The front wheel of a rubber track runs free on a fixed axle, which also slides to tension the belt. Distances are from the wheel's middle, in mm.

- Track plates: inner faces at ±53, with slots 8.4 wide for an end screw each. The end screws clamp the axle once it is set.
- Wheel: two plain bushes of 20 bore, with flanges whose outer faces are at ±17.5. The wheel must not wander sideways.
- Jack screws: two M6, 80 long, square to the axle at ±30, pushing it forward by up to 8.
- Belt load: 1030 N, shared by the bushes, centred near ±8.5.
- The wheel turns at about 50 rpm in seawater with sand.
- Needed: 60 a year.

The axle doubles as the spacer between the plates, so it is 106 mm long with square ends, tapped M8 to be clamped in the slots. It is 19.95 mm thick, a running fit in the bushes.

Grooves for standard 20 mm circlips start 17.7 mm from the middle. The wheel is held with 0.2 mm of play at each side, without collars.

The jack screws thread straight through the axle at ±30 mm, so no separate yoke is needed. These cross holes are its weak section. If the end screws carry the belt alone, the moment there is 515 × 23 = 12 N·m. The drilled section has about 380 mm³, which gives 31 MPa against 205 of yield.

I turn it from 316, which stands seawater without a coating that the bushes would wear off. The cross holes are drilled and tapped in a jig.

CAD program (build123d, mm):

```python
"""Idler axle."""

import math
from build123d import *

SIDES = (-1, 1)
PITCH = {3: 0.5, 4: 0.7, 5: 0.8, 6: 1, 8: 1.25, 10: 1.5}


def tapped(at, along, size, depth, pitch=None, through=False):
    """A tapped hole: blind ones are drilled three pitches deeper, through ones run out."""
    lead = pitch or PITCH[size]
    depth += 3 * lead if through else 0
    hole = dict(at=tuple(at), along=tuple(along), d=round((size - lead) * 20) / 20, depth=round(depth + 3 * lead, 1), tap=size, tap_depth=round(depth, 1))
    return {**hole, "pitch": pitch} if pitch else hole


WEB_HALF = 16
TRACK_GAP = 53
JACK_Z = 30


def outline(points, plane=Plane.XY, r=0):
    """A polygon. A third number, or r, rounds a corner."""
    with BuildSketch() as shape:
        Polygon(*[p[:2] for p in points], align=None)
        for p in points:
            if radius := (p[2] if len(p) > 2 else r):
                fillet(shape.vertices().sort_by_distance((*p[:2], 0))[0], radius)
    return plane * shape.sketch


def corners(profile):
    """A half section (r, z) with its chamfers drawn: a third number chamfers a corner."""
    points = []
    for k, p in enumerate(profile):
        for q in (profile[k - 1], profile[(k + 1) % len(profile)]) if len(p) > 2 else (None,):
            share = p[2] / math.dist(p[:2], q[:2]) if q else 0
            points.append((p[0] + (q[0] - p[0]) * share, p[1] + (q[1] - p[1]) * share) if q else p)
    return points


def half_section(profile):
    return outline(corners(profile), Plane.XZ)


def groove(r, floor, z0, z1):
    return [(r, z0), (floor, z0), (floor, z1), (r, z1)]


def drilling(holes):
    """The room that drills, taps and countersinks leave."""
    rooms = []
    for h in holes:
        r = h["d"] / 2
        wall = [(r, 0)]
        if "tap" in h:
            wall = [(h["tap"] / 2, 0), (h["tap"] / 2, h["tap_depth"]), (r, h["tap_depth"])]
        elif "countersink" in h:
            wall = [(h["countersink"] / 2, 0), (r, h["countersink"] / 2 - r)]
        with BuildPart() as room:
            revolve(half_section([(0, 0), *wall, (r, h["depth"]), (0, h["depth"] + 0.6 * r)]), Axis.Z)
        rooms.append(Plane(h["at"], z_dir=h["along"]) * room.part.solid())
    return rooms


def tapped_end(d, z, size, depth):
    """The lower end of a rod, with a tapped hole in it."""
    core, deep = (size - PITCH[size]) / 2, depth + 3 * PITCH[size]
    return [(0, z + deep + 0.6 * core), (core, z + deep), (core, z + depth), (size / 2, z + depth), (size / 2, z), (d / 2, z, 0.5)]


def spacer_section(d, half, size, depth, middle=()):
    end = tapped_end(d, -half, size, depth)
    return [*end, *middle, *[(p[0], -p[1], *p[2:]) for p in end[::-1]]]


CLIP_Z = WEB_HALF + 1.7
IDLER_AXLE = spacer_section(19.95, TRACK_GAP, 8, 12, groove(9.975, 9.5, -CLIP_Z - 1.3, -CLIP_Z) + groove(9.975, 9.5, CLIP_Z, CLIP_Z + 1.3))
JACK_HOLES = [tapped((-10, 0, s * JACK_Z), (1, 0, 0), 6, 20, through=True) for s in SIDES]
profile = IDLER_AXLE
holes = JACK_HOLES

with BuildPart() as piece:
    revolve(half_section(profile), Axis.Z)
    if holes:
        add(drilling(holes), mode=Mode.SUBTRACT)

result = piece.part
```
